Design the cover that closes the nose of a small camera quadcopter and keeps its tilting camera pod in place. Measured from the floor midway between the rotors (x forward, z up), the pod turns 90° up and down about x = 53.6, z = 26.4; it is 19.8 mm wide, its lens barrel has a radius of 8.4 mm and reaches 11.6 mm from the axis, its back reaches 12.6 mm from it, with a ribbon and a lead that run from there into the fuselage, and its pins, 3 mm round on the right and 2.6 mm square on the left, where it must not turn, lie in open saddles 4.6 mm wide that end 13.6 mm from the centreline. The upper shell ends at x = 18.8 and, beside the nose, at z = 23.8, as far forward as x = 56.9; the lower frame offers 1.6 mm holes at x = 38.2, y = ±8 with seats at z = 19, and duct rims of 37.6 mm radius stand about (38, ±45), up to z = 23.5; their throats, 31 mm in radius, must stay open. Knocks on the nose are usual, and 100,000 covers are needed a year.

Two jobs set the shape: hold the pod's pins down, and leave the barrel free to point straight up. I mould the cover in ABS, which stands knocks, with a wall of about 1 mm that draws vertically. It is thicker where the solid screw bosses meet the roof, 3.7 mm, and in the two cheeks at the nose, about 3 mm; sink marks are likely there.

An arch on each side passes over a saddle. The right one has a round-topped slot with 0.1 mm play for the turning pin, the left one a square slot that stops the other pin from rotating.

The opening is 20.6 mm wide, 0.4 mm clear of the pod on each side. It is cut back to x = 45. The upright barrel's rear edge comes to 53.6 − 8.4 = 45.2, so it just clears. Only two ledges under the brow, off to the sides, stand out to x = 46. Their lower edge, at z = 36.8, is √(7.6² + 10.4²) = 12.9 mm from the axis, so the pod's back passes it by 0.3 mm as the lens turns down. Between the ledges the brow ends higher, at z = 38, √(8.6² + 11.6²) = 14.4 mm from the axis, which leaves 1.8 mm for the ribbon and the lead.

The flanks are flattened and relieved around the duct rims. Two bosses reach down to the frame's seats, with 1.1 mm pilots for screws from below, so no screw shows on top.

The part in CadQuery (millimetres):

```python
"""Front cover."""

import math
import cadquery as cq

WALL = 1.0
DRAFT = 0.7
SPLIT_Z = 20  # upper shell on lower frame
ROTOR_X, ROTOR_Y = 38, 45
RIM_R = 37.6
FUSELAGE = [  # x, half width at the split, half width and height of the crease, height of the crown
    (-60, 10.8, 8.8, 26.2, 27.8),
    (-46, 12.4, 9.2, 29.7, 31.6),
    (-32, 13.8, 9.8, 32.9, 34.9),
    (-18, 15.0, 10.3, 35.9, 37.9),
    (-4, 15.6, 10.8, 38.5, 40.4),
    (10, 15.7, 11.2, 40.4, 42.2),
    (24, 15.5, 11.4, 41.4, 43.1),
    (38, 15.3, 11.6, 41.7, 43.3),
    (52, 14.8, 11.8, 41.0, 42.4),
    (66, 12.8, 11.7, 38.6, 39.8),
]
NOSE_X = 63.6
SEAM_X = 18.8
SEAM_FOOT = (16.8, 27.6)
COVER_Z = 23.8
CHEEK_X = 57
FACET_X, FACET_Y, CHEEK_R = 35.5, 13, 1.4
NOTCH_X, NOTCH_Y, NOTCH_R, BROW_Z, CHEEK_Z = 45, 10.3, 1.2, 36.8, 33.5
BROW_SLOT_Y, BROW_SLOT_Z, BROW_LEDGE = 5.5, 38, 1  # the slot under the brow, and the ledge on each side of it
TILT_X = 53.6
TILT_Z = 26.4
TRUNNION_D, HORN_W, SADDLE_W, SADDLE_Y = 3, 2.6, 4.6, 13.6
CHEEK_CORE = (59.5, 11.2)
LEAD_IN = 0.3
PILOT = 1.1
BOSS = 3.1
COVER_SCREWS, COVER_SEAT_Z = [(38.2, 8), (38.2, -8)], 18


def tan(degrees):
    return math.tan(math.radians(degrees))


def outline(path, corners):
    """A closed wire on a workplane through corners (x, y), rounded where a corner is (x, y, radius)."""
    points = [cq.Vector(*c[:2]) for c in corners]
    here = None
    for k, corner in enumerate(corners):
        at, radius = points[k], corner[2] if len(corner) > 2 else 0
        back, on = (points[k - 1] - at).normalized(), (points[(k + 1) % len(points)] - at).normalized()
        half = back.getAngle(on) / 2
        reach = radius / math.tan(half)
        first, last = at + back * reach, at + on * reach
        if here is None:
            path = path.moveTo(first.x, first.y)
        elif (first - here).Length > 1e-6:
            path = path.lineTo(first.x, first.y)
        if radius:
            middle = at + (back + on).normalized() * (radius / math.sin(half) - radius)
            path = path.threePointArc((middle.x, middle.y), (last.x, last.y))
        here = last
    return path.close()


def inset(corners, by):
    """The same counterclockwise, convex outline, so much smaller all round."""
    points = [cq.Vector(*c[:2]) for c in corners]
    moved = []
    for k, corner in enumerate(corners):
        a, b = (points[k] - points[k - 1]).normalized(), (points[(k + 1) % len(points)] - points[k]).normalized()
        at = points[k] + cq.Vector(-a.y - b.y, a.x + b.x) * (by / (1 + a.dot(b)))
        radius = max(corner[2] - by, 0.2) if len(corner) > 2 and corner[2] else 0
        moved.append((at.x, at.y, radius))
    return moved


def box(x0, x1, y0, y1, r=0):
    return [(x0, y0, r), (x1, y0, r), (x1, y1, r), (x0, y1, r)]


def centred(x, y, w, h, r=0):
    return box(x - w / 2, x + w / 2, y - h / 2, y + h / 2, r)


def slab(corners, z0, z1, draft=0, plane="XY"):
    """An outline at z0, drawn to z1; with draft it narrows on the way."""
    start = outline(cq.Workplane(plane).workplane(offset=z0), corners)
    if not draft:
        return start.extrude(z1 - z0)
    end = outline(cq.Workplane(plane).workplane(offset=z1), inset(corners, abs(z1 - z0) * tan(draft)))
    return cq.Workplane(obj=cq.Solid.makeLoft([start.val(), end.val()], True))


def across_y(corners, y0, y1):
    """An outline (x, z), drawn from y0 to y1."""
    return slab(corners, -y0, -y1, plane="XZ")


def across_x(corners, x0, x1):
    """An outline (y, z), drawn from x0 to x1."""
    return slab(corners, x0, x1, plane="YZ")


def turned(corners, x=0, y=0):
    """A section (radius, z) revolved about the upright through x, y."""
    return outline(cq.Workplane("XZ", origin=(x, y, 0)), corners).revolve(360, (0, 0), (0, 1))


def post(x, y, z0, z1, d, draft=0):
    """A round boss or pin of diameter d at z0; with draft it thickens toward z1."""
    return turned([(0, z0), (d / 2, z0), (d / 2 + abs(z1 - z0) * tan(draft), z1), (0, z1)], x, y)


def pilot(x, y, mouth, floor, d):
    """A blind hole with a lead-in at its mouth."""
    return turned([(0, mouth), (d / 2 + LEAD_IN, mouth), (d / 2, mouth + math.copysign(LEAD_IN, floor - mouth)), (d / 2, floor), (0, floor)], x, y)


def two(part):
    return part.mirror("XZ", union=True)


def fuselage_section(x, base, half, crease, crown, w):
    foot, belly = cq.Vector(base, SPLIT_Z), cq.Vector(base - 0.3, (SPLIT_Z + crease) / 2)
    corner, top = cq.Vector(half, crease), cq.Vector(0, 2 * crown - crease)
    side, roof = (corner - belly).normalized(), (top - corner).normalized()
    corner = corner + cq.Vector(-side.y - roof.y, side.x + roof.x) * (1.04 * w / (1 + side.dot(roof)))
    foot, belly = foot - cq.Vector(w, w), belly - cq.Vector(1.08 * w, 0.5 * w)
    top = cq.Vector(0, 2 * (crown - 1.04 * w) - corner.y)
    below, above = corner + (belly - corner).normalized() * 0.7, corner + (top - corner).normalized() * 0.7
    left = lambda p: cq.Vector(x, p.x, p.y)
    right = lambda p: cq.Vector(x, -p.x, p.y)
    return cq.Wire.assembleEdges([
        cq.Edge.makeBezier([left(foot), left(belly), left(below)]),
        cq.Edge.makeBezier([left(below), left(corner), left(above)]),
        cq.Edge.makeBezier([left(above), left(top - cq.Vector(0, above.y - corner.y)), right(above)]),
        cq.Edge.makeBezier([right(above), right(corner), right(below)]),
        cq.Edge.makeBezier([right(below), right(belly), right(foot)]),
        cq.Edge.makeLine(right(foot), left(foot)),
    ])


def cheek_facet(w):
    """The flat that keeps the cheek out of the front duct."""
    y, end = FACET_Y - w, CHEEK_X - 0.8 + 20 * w
    floor = [(FACET_X - w, y + 0.05, 17), (end, y + 0.05, 17), (end, y - 0.3, 45), (FACET_X - w, y - 0.3, 45)]
    mouth = [(FACET_X - 13 - w, y + 3.05, 17), (end + 2, y + 3.05, 17), (end + 2, y + 2.7, 45), (FACET_X - 13 - w, y + 2.7, 45)]
    wires = [cq.Wire.makePolygon([cq.Vector(*p) for p in points], close=True) for points in (floor, mouth)]
    return cq.Workplane(obj=cq.Solid.makeLoft(wires, True))


def fuselage(w=0):
    body = cq.Workplane(obj=cq.Solid.makeLoft([fuselage_section(*row, w) for row in FUSELAGE]))
    body = body.cut(two(cheek_facet(w)))
    if w:
        front = [(CHEEK_X, 15), (70, 15), (70, 50), (NOTCH_X - 1.2 * w, 50), (NOTCH_X - 1.2 * w - 0.3, CHEEK_Z), (CHEEK_X - 0.3, CHEEK_Z)]
    else:
        front = [(NOSE_X, 19), (70, 19), (70, 46), (47, 46), (NOSE_X - 0.3, 38.6, 5)]
    return body.cut(across_y(front, -20, 20))


def behind_seam():
    """The upper shell's side of the seam, which opens upward."""
    plan = [(0, -20), (SEAM_X - 4.5, -20), (SEAM_X, -11.3), (SEAM_X, 11.3), (SEAM_X - 4.5, 20), (0, 20)]
    return slab(plan, COVER_Z - 1, 47, -DRAFT)


COVER_EDGE = [(10, SEAM_FOOT[1]), SEAM_FOOT, (24.5, COVER_Z), (CHEEK_X, COVER_Z)]  # x, z


def cover_zone():
    """What the front cover takes of the fuselage."""
    return across_y([*COVER_EDGE, (CHEEK_X + 0.15, 10), (70, 10), (70, 46), (10, 46)], -19, 19).cut(behind_seam())


def pod_notch():
    """Room for the pod: between the cheeks, under the brow, and below the cheeks' waist."""
    between = slab(box(NOTCH_X, 70, -NOTCH_Y, NOTCH_Y, NOTCH_R), CHEEK_Z, 46, -DRAFT)
    brow = slab(box(NOTCH_X - 3, 70, -NOTCH_Y, NOTCH_Y), CHEEK_Z, BROW_Z, -DRAFT)
    waist = slab(box(NOTCH_X - 3, 70, -NOTCH_Y, NOTCH_Y), CHEEK_Z, 10, -DRAFT)
    ledges = two(slab(box(NOTCH_X - 1, NOTCH_X + BROW_LEDGE, BROW_SLOT_Y + 0.3, NOTCH_Y + 1), CHEEK_Z, BROW_SLOT_Z))
    slot = across_x(box(-BROW_SLOT_Y, BROW_SLOT_Y, CHEEK_Z + 1, BROW_SLOT_Z, 0.6), NOTCH_X - 3, NOTCH_X + 1)
    x, y = CHEEK_CORE
    core = slab(box(CHEEK_X - 1.5, x, -y, y), CHEEK_Z, 10, -DRAFT)
    return cq.Workplane().add(between.cut(ledges)).add(brow.union(slot)).add(waist.union(core))


def make_front_cover():
    half = SADDLE_W / 2 + 1.1
    arch = (  # over a bearing of the pod
        across_y([(TILT_X - half - 0.2, 22), (TILT_X + half + 0.2, 22), (TILT_X + half, TILT_Z + 3.8, 3.2), (TILT_X - half, TILT_Z + 3.8, 3.2)], 11, 16)
        .intersect(across_x([(11, 20), (SADDLE_Y + 1.3, 20), (SADDLE_Y + 1.05, TILT_Z + 2.4, 2), (12.4, TILT_Z + 5), (11, TILT_Z + 5)], 40, 60))
        .edges()
        .filter(lambda e: e.positionAt(0.5).y > 13.2 and e.positionAt(0.5).z > 22.5 and (e.geomType() != "LINE" or e.BoundingBox().zlen > 1))
        .fillet(0.8)
    )
    cheek = (  # it hangs down in front of the duct
        across_y([(CHEEK_X + 0.05, 21), (CHEEK_X + 0.15, 16.4), (NOSE_X - 0.1, 16.4, 3), (NOSE_X - 0.1, 21)], 10, 16)
        .intersect(across_x([(10, 16), (12.5, 16), (13.15, 21), (10, 21)], 50, 70))
        .edges()
        .filter(lambda e: e.BoundingBox().ymin > 12 and e.positionAt(0.5).x > CHEEK_X + 1 and e.positionAt(0.5).z < 20.9)
        .fillet(CHEEK_R - 0.4)
    )
    inside = fuselage(WALL)
    for x, y in COVER_SCREWS:
        inside = inside.cut(post(x, y, 18, 46, BOSS, DRAFT))
    cover = (
        fuselage()
        .edges()
        .filter(lambda e: e.BoundingBox().xmin > NOSE_X - 2 and e.BoundingBox().zlen > 1)
        .fillet(CHEEK_R)
        .union(two(arch))
        .intersect(cover_zone())
        .cut(inside)
        .union(two(cheek))
        .cut(pod_notch())
        .cut(two(post(ROTOR_X, ROTOR_Y, COVER_Z, 10, 2 * RIM_R + 0.3, DRAFT)))
    )
    for x, y in COVER_SCREWS:
        cover = cover.union(post(x, y, COVER_SEAT_Z + WALL, COVER_Z + 1, BOSS + 2 * WALL * tan(DRAFT), DRAFT))
        cover = cover.cut(pilot(x, y, COVER_SEAT_Z + WALL, COVER_SEAT_Z + 6, PILOT))
    r = TRUNNION_D / 2 + 0.1
    return (
        cover
        .cut(two(slab(box(TILT_X - SADDLE_W / 2 - 0.15, TILT_X + SADDLE_W / 2 + 0.15, 11, SADDLE_Y + 0.15), 22, TILT_Z - 0.4)))
        .cut(across_y(centred(TILT_X, TILT_Z - 1, HORN_W + 0.1, HORN_W + 2.04), 11, SADDLE_Y + 0.15))
        .cut(across_y([(TILT_X - r, 24), (TILT_X + r, 24), (TILT_X + r, TILT_Z + r, r), (TILT_X - r, TILT_Z + r, r)], -11, -SADDLE_Y - 0.15))
    )


result = make_front_cover()
```
